Porcelain bushings lead 630 A alternating current, one phase each, through a switch tank's wall. This part holds one bushing down on its seal. Heights are from the wall, angles from the line to the next bushing.

- Three seats, 22 mm high, lie 85 mm from the axis at 90°, 232° and 308°. Their M10 × 35 screws have 16 mm heads and must enter by 12 to 16 mm.
- The porcelain flange runs from 22 to 38 mm, with a rubber cushion on top, 2 mm thick when pressed. It is 114 mm across, up to 3% more as fired.
- The flange's outer 8 mm has two flats 107 mm apart, by which the bushing must be kept from turning.
- The part goes on over sheds 98 mm across, and must end below the first groove, 68 mm from the wall.
- Gas thrust: 735 N.
- Room towards the next bushings: 67.5 mm from the axis. The next bushing is 135 mm away, with its seats and clamp turned by 180°.
- Outdoors; 6,000 a year.

A ring of magnetic steel round a single phase would be heated by the 630 A inside it, so the clamp is aluminium. With its ears, recess and draft it is a natural casting, and 6,000 a year pays for a permanent mould. The recess and screw seats are machined afterwards.

The central opening narrows to about 101.7 mm with the 2.5° draft, and still passes the 98 mm sheds. Below it, a 119 mm recess takes a flange fired 3% over size, 117.4 mm. The recess is 18 mm deep, for 16 mm of porcelain and 2 mm of cushion. Its first 9 mm are round, and the rest has flats 107.6 mm apart that key the bushing. Flats that are fired 3% over size, 110.2 mm apart, are 2.6 mm too wide to enter. A key 110.8 mm wide would take them, but would let a flange fired to size turn by 6.6° either way, against 0.9° in this one. So the key is narrow, and the bushing's designer is asked to have the flats ground to 107 mm after firing, by up to 1.6 mm each, as the porcelain's neck is ground already.

Above the recess, a 10 mm lip presses the cushion. The clamp is 28 mm high, and the screw heads are sunk by 7 mm, so a 35 mm screw enters its seat by 35 − 21 = 14 mm. The ring is 132 mm across, and the two lower ears reach 67.3 mm sideways, just inside the 67.5 mm allowed. The casting's tolerance and the play in the screw holes can take them past that, but as the next clamp is turned, an ear's centre is 106.4 mm from the next axis, which leaves 106.4 − 15 − 66 = 25 mm between them. Between the two lower ears the outline is hollowed, as metal there would carry nothing.

The model, in CadQuery:

```python
"""Bushing clamp; z counts outward from its seats, 22 mm from the wall."""

import math
import cadquery as cq

SLOT_PLAY = 0.3
CAST_DRAFT = 2.5


def polar(centre, radius, angle):
    return (centre[0] + radius * math.cos(math.radians(angle)), centre[1] + radius * math.sin(math.radians(angle)))


def bearing(a, b):
    return math.degrees(math.atan2(b[1] - a[1], b[0] - a[0]))


GASKET_T = 2
EARS = [polar((0, 0), 85, a) for a in (90, 232, 308)]
CLAMP_D, CLAMP_H, EAR_R, EAR_SINK = 132, 28, 15, 7
FLANGE_D = 114
FLANGE_T = 16
RECESS_D, RECESS_H, EAR_HOLE, EAR_SEAT = FLANGE_D + 5, FLANGE_T + GASKET_T, 11, 18  # the recess takes a flange that is fired 3% over size
SHED_D = 98
FLANGE_FLATS, FLANGE_STEP = 107, 8  # the flange's outer half has two flats, to be ground after firing, which key it in its clamp


def lobed(*lobes):
    """The outline drawn taut round circles (centre, radius), given anticlockwise; a negative radius is a hollow."""
    touch = []
    for (a, ra), (b, rb) in zip(lobes, lobes[1:] + lobes[:1]):
        touch.append(bearing(a, b) - math.degrees(math.acos((ra - rb) / math.dist(a, b))))
    outline = cq.Workplane("XY").moveTo(*polar(*lobes[0], touch[-1]))
    for k, (centre, r) in enumerate(lobes):
        wrap = (touch[k] - touch[k - 1]) % math.copysign(360, r)
        outline = outline.threePointArc(
            polar(centre, r, touch[k - 1] + 0.5 * wrap), polar(centre, r, touch[k])
        ).lineTo(*polar(*lobes[(k + 1) % len(lobes)], touch[k]))
    return outline.close()


def flatted(d, wide, high):
    """A circle with two or four flats."""
    return cq.Sketch().circle(d / 2).rect(wide, high, mode="i")


def clamp_casting():
    ring, hollow = ((0, 0), CLAMP_D / 2), ((0, -CLAMP_D), -CLAMP_D / 2)
    top, left, right = [(ear, EAR_R) for ear in EARS]
    bore = cq.Workplane("XY").circle(SHED_D / 2 + 3).extrude(CLAMP_H, taper=CAST_DRAFT)
    return (
        lobed(top, ring, left, hollow, right, ring)
        .extrude(CLAMP_H, taper=CAST_DRAFT)
        .cut(bore)
        .faces(">Z")
        .edges()
        .fillet(2)
    )


def clamp_key():
    """The deep half of the clamp's recess, which takes the flange's flats."""
    return (
        cq.Workplane("XY")
        .placeSketch(flatted(RECESS_D, FLANGE_FLATS + 2 * SLOT_PLAY, CLAMP_D))
        .extrude(RECESS_H)
        .edges("|Z")
        .fillet(12)
    )


result = (
    clamp_casting()
    .cut(cq.Workplane("XY").circle(RECESS_D / 2).extrude(FLANGE_T - FLANGE_STEP + 1))
    .cut(clamp_key())
    .faces(">Z")
    .workplane(origin=(0, 0, CLAMP_H))
    .pushPoints(EARS)
    .cboreHole(EAR_HOLE, EAR_SEAT, EAR_SINK)
)
```
